A hydraulic cylinder feeds a subsea saw and also pulls its blade out of a jam. This pin hangs the cylinder from the frame.

- Frame: two plates, each 9.5 mm thick, with 25 mm holes in line. Their outer faces are 89.1 mm apart.
- Cylinder eye: 25 mm bore, 67 mm wide, between the plates.
- Largest pull: 40 kN, at 300 bar on the rod side. The eye rocks slightly as the saw moves.
- The pin goes in from one side. On the other side a 30 mm washer and an M10 × 16 screw keep it in; leave about 1 mm of end play.
- It must come out again after months in seawater.
- Four a year.

Bending decides the material. With the pull spread over the eye and the plates' centres 79.5 mm apart, 40 kN makes about 460 Nm. In a 24.85 mm shank that is 305 MPa, too close to yield for plain structural steel. Heat-treated 42CrMo4 has ample margin. Shear is only 41 MPa.

The pin is turned from bar in one piece with its head, 31 mm across and 4 mm thick, so only one end needs a keeper. The shank is 90.1 mm long, 1 mm more than the frame, and the washer tightens against the pin and not the plates.

The far end is tapped M10, 20 mm deep, and has a 1 mm chamfer to find the second hole. Nickel plating and 0.15 mm of play let it be drawn out after long immersion.

The part in CadQuery (millimetres):

```python
"""Feed pin."""

import cadquery as cq

T10 = 9.53
PITCH = {6: 1, 8: 1.25, 10: 1.5, 12: 1.75, 16: 2, 20: 2.5, 24: 3}
TAP_DRILL = {6: 5, 8: 6.8, 10: 8.5, 12: 10.2, 16: 14, 20: 17.5, 24: 21}
END_PLAY = 1
PIN_PLAY = 0.15
FEED_RAM_EYE_BORE = 25
SPINE_X = 35
SPINE_OUTER = SPINE_X + T10

d, length, thread = FEED_RAM_EYE_BORE, 2 * SPINE_OUTER + END_PLAY, 10  # diameter, grip, keeper screw
PIN_HEAD = (6, 4)
KEEPER_TAP = 2

r, head = (d - PIN_PLAY) / 2, (d + PIN_HEAD[0]) / 2
pin_profile = [(0, -PIN_HEAD[1]), (head - 0.5, -PIN_HEAD[1]), (head, 0.5 - PIN_HEAD[1]), (head, 0), (r, 0), (r, length - 1), (r - 1, length),
               (0, length)]
tap_depth = KEEPER_TAP * thread

result = (
    cq.Workplane("XZ")
    .polyline(pin_profile)
    .close()
    .revolve(360, (0, 0, 0), (0, 1, 0))
    .faces(">Z")
    .workplane()
    .cboreHole(TAP_DRILL[thread], thread, tap_depth, depth=tap_depth + 3 * PITCH[thread])
)
```
